This plate carries a motor beside the end housing of a belt axis. Two per robot, 600 a year. Measure from the pulley shaft's axis, and along the shaft from the housing's middle.

- The housing's end face is 27 mm from the axis, 73 mm long and 42 mm high. It has M5 inserts, 8 mm deep, at ±18 mm along and ±14 mm in height, and reamed 4.02 mm dowel holes at ±28.5 mm along, on the axis's height.
- The motor plate stands square to the shaft, 72 mm along. It takes M5 screws 33.5 mm out at ±15 mm in height, and has 4.02 mm dowel holes 35.5 mm out at ±7.5 mm.
- A coupling of 25 mm diameter turns between them.

The motor weighs 1.14 kg, centred 131 mm along, and reacts with 2.0 N m. Its shaft must line up with the pulley's within about 0.1 mm.

Alignment decides this part. Screws in clearance holes cannot hold 0.1 mm, so four 4 mm dowels locate it: two into the housing and two into the motor plate. They are pressed into holes reamed to 3.98 mm, 6 mm deep, and slide into the neighbours' 4.02 mm holes.

The plate is milled from 6061-T6 and anodised. It is 109 mm long, from the housing's far side to the motor plate, and 43 mm high, which covers the housing's end. It is 13.5 mm thick behind the housing and 15 mm beyond it. The motor's weight bends it across its full height: 11.2 N × 94 mm is about 1 N m at the housing's edge, which is very little for this section.

Four M5 screws go into the housing, with counterbores 5.5 mm deep that leave 8 mm under the heads. The end has two M5 threads, 13.5 mm deep, for the motor plate. A hollow of 30 mm radius round the shaft leaves 17.5 mm clear of the coupling, and 10.5 mm of plate where it is deepest.

CAD program (FreeCAD, mm):

```python
"""Support plate: z along the shaft from the housing's middle, with the motor toward -z; x outward from the shaft's axis, y up."""

import FreeCAD as App
import Part
from FreeCAD import Vector

HOUSING_W = 74
HOUSING_H = 43
HOUSING_L = 52
SHAFT_OUT = 25
MOUNT_X, MOUNT_Y = 18, 14                       # four M5 in the outer end
BEARING_X = 28.5
MOTOR_PLATE_AT = 72
SUPPORT_IN, SUPPORT_OUT, SUPPORT_RELIEF, SUPPORT_BEVEL = 25.5, 40.5, 30, 4              # from the shaft's axis
SUPPORT_SEAT = HOUSING_L - SHAFT_OUT
TIE_X, TIE_Y, TIE_DEPTH, M5_SINK = 33.5, 15, 13.5, 5.5                                  # two M5 between the plates
DOWEL_L = 12
DOWEL_X = 35.5
DOWEL_Y = 7.5
DOWEL_TIGHT = (3.98, DOWEL_L / 2)
DOWEL_DRILL, DOWEL_RUN_OUT, DOWEL_LEAD = 3.8, 1, 4.6
CLEAR = {3: 3.4, 4: 4.5, 5: 5.5, 6: 6.6}        # clearance holes
CORE = {3: 2.5, 4: 3.3, 5: 4.2, 6: 5}           # tap drills
RUN_OUT = 3                                     # of a blind hole beyond its thread
SINK = {3: 6, 5: 9.5, 6: 11}                    # counterbores
SIDES = (-1, 1)
DOWN = Vector(0, 0, -1)


def pairs(x, y, about=0):
    return [(i * x, about + j * y) for j in SIDES for i in SIDES]


def dowel_hole(size, depth):
    """A reamed blind hole with a lead-in, from z = 0 downward."""
    hole = Part.makeCylinder(size / 2, depth, Vector(0, 0, 0), DOWN)
    drill = Part.makeCylinder(DOWEL_DRILL / 2, depth + DOWEL_RUN_OUT, Vector(0, 0, 0), DOWN)
    lead = Part.makeCone(DOWEL_LEAD / 2, DOWEL_DRILL / 2, (DOWEL_LEAD - DOWEL_DRILL) / 2, Vector(0, 0, 0), DOWN)
    return hole.fuse(drill).removeSplitter().fuse(lead).removeSplitter()


TIE_SCREWS = [(TIE_X, s * TIE_Y) for s in SIDES]
TIE_DOWELS = [(DOWEL_X, s * DOWEL_Y) for s in SIDES]
SUPPORT_DOWELS = [App.Placement(Vector(SUPPORT_SEAT, 0, s * BEARING_X), App.Rotation(Vector(0, 1, 0), -90)) for s in SIDES]
SUPPORT_DOWELS += [App.Placement(Vector(x, y, -MOTOR_PLATE_AT), App.Rotation(Vector(1, 0, 0), 180)) for x, y in TIE_DOWELS]

step, dowel = -HOUSING_W / 2, dowel_hole(*DOWEL_TIGHT)
part = Part.makeBox(SUPPORT_OUT - SUPPORT_IN, HOUSING_H, MOTOR_PLATE_AT + step,
                    Vector(SUPPORT_IN, -HOUSING_H / 2, -MOTOR_PLATE_AT))
bevelled = [e for e in part.Edges
            if abs(e.CenterOfMass.x - SUPPORT_IN) < 0.01 and abs(abs(e.CenterOfMass.y) - HOUSING_H / 2) < 0.01]
part = part.makeChamfer(SUPPORT_BEVEL, bevelled)
part = part.cut(Part.makeCylinder(SUPPORT_RELIEF, 2 * MOTOR_PLATE_AT, Vector(0, 0, -MOTOR_PLATE_AT)))    # room round the coupling
part = part.fuse(Part.makeBox(SUPPORT_OUT - SUPPORT_SEAT, HOUSING_H, HOUSING_W,
                              Vector(SUPPORT_SEAT, -HOUSING_H / 2, -HOUSING_W / 2))).removeSplitter()

for z, y in pairs(MOUNT_X, MOUNT_Y):
    at, inward = Vector(SUPPORT_OUT, y, z), Vector(-1, 0, 0)
    part = part.cut(Part.makeCylinder(CLEAR[5] / 2, SUPPORT_OUT - SUPPORT_IN, at, inward))
    part = part.cut(Part.makeCylinder(SINK[5] / 2, M5_SINK, at, inward))
for x, y in TIE_SCREWS:
    at = Vector(x, y, -MOTOR_PLATE_AT)
    part = part.cut(Part.makeCylinder(5 / 2, TIE_DEPTH, at))
    part = part.cut(Part.makeCylinder(CORE[5] / 2, TIE_DEPTH + RUN_OUT, at))
for place in SUPPORT_DOWELS:
    part = part.cut(dowel.transformed(place.toMatrix()))

result = part.removeSplitter()
Part.show(result)
```
